Cables run through the middle of a robot's roll reducer. A tube must keep the reducer's grease away from them.

Datum: the reducer's output face, z into the reducer. The tube turns with the output, ±180°, at up to 215°/s.
- Output bore: 50.1 mm, down to z = 87. The joint here must be grease-tight.
- Beyond it, an input shaft of 51.2 mm bore and a gear of 56 mm bore spin round the tube at up to 1,150 rpm.
- A lip seal for a 50 mm shaft sits from z = 149 to 157. The tube is pushed in through it.
- Nothing may reach past z = 169.
- Four M4 threads on a 65 mm circle in the output face; free space of 80 mm diameter in front of it.
- The cables form a bundle 28 mm across and must not chafe.

300 a year.

One long tube with a flange does it: 49.96 mm outside, 43 mm inside, ending at z = 167. It slides into the output bore and clears the spinning input by 0.6 mm all round.

Two seals keep the grease in. An O-ring of 2 mm cord sits in a groove at z = 20, where 2 mm of wall remains under it. At the far end the lip seal runs on the tube itself. At 215°/s the surface moves only 0.09 m/s, so a turned track in C45 is enough and needs no hardening. The last 5 mm taper by 1.5 mm to open the lip as the tube goes in.

The flange is 76 mm across and 4 mm thick, held by four M4 screws. Both mouths of the bore are chamfered for the cables. Hollow bar saves boring out most of the steel.

The part in CadQuery (millimetres):

```python
"""Roll sleeve."""

import cadquery as cq

# The seat of an O-ring that seals in a bore of radius r; the cord is squeezed by about a fifth.
r, z, cord, play = 25.05, 20, 2, 0.07
bore_d = round(4 * r - 3.2 * cord) / 2
land = r - play
low, high = z - 0.68 * cord, z + 0.68 * cord

# Half section (r, z)
SLEEVE_4 = [
    (21.5, -2.5),
    (23, -4),
    (37.5, -4),
    (38, -3.5),
    (38, 0),
    (land, 0),
    (land, low),
    (bore_d / 2, low),
    (bore_d / 2, high),
    (land, high),
    # The end of a shaft, tapered 17 degrees so that it opens a seal's lip.
    (land, 167 - 5),
    (land - 1.5, 167),
    (22.5, 167),
    (21.5, 166),
]

result = (
    cq.Workplane("XZ")
    .polyline(SLEEVE_4)
    .close()
    .revolve(360, (0, 0, 0), (0, 1, 0))
    # Clearance holes for four M4 screws through the flange
    .faces("<Z")
    .workplane(origin=(0, 0, -4))
    .polarArray(65 / 2, 0, 360, 4)
    .hole(4.5, 5)
)
```
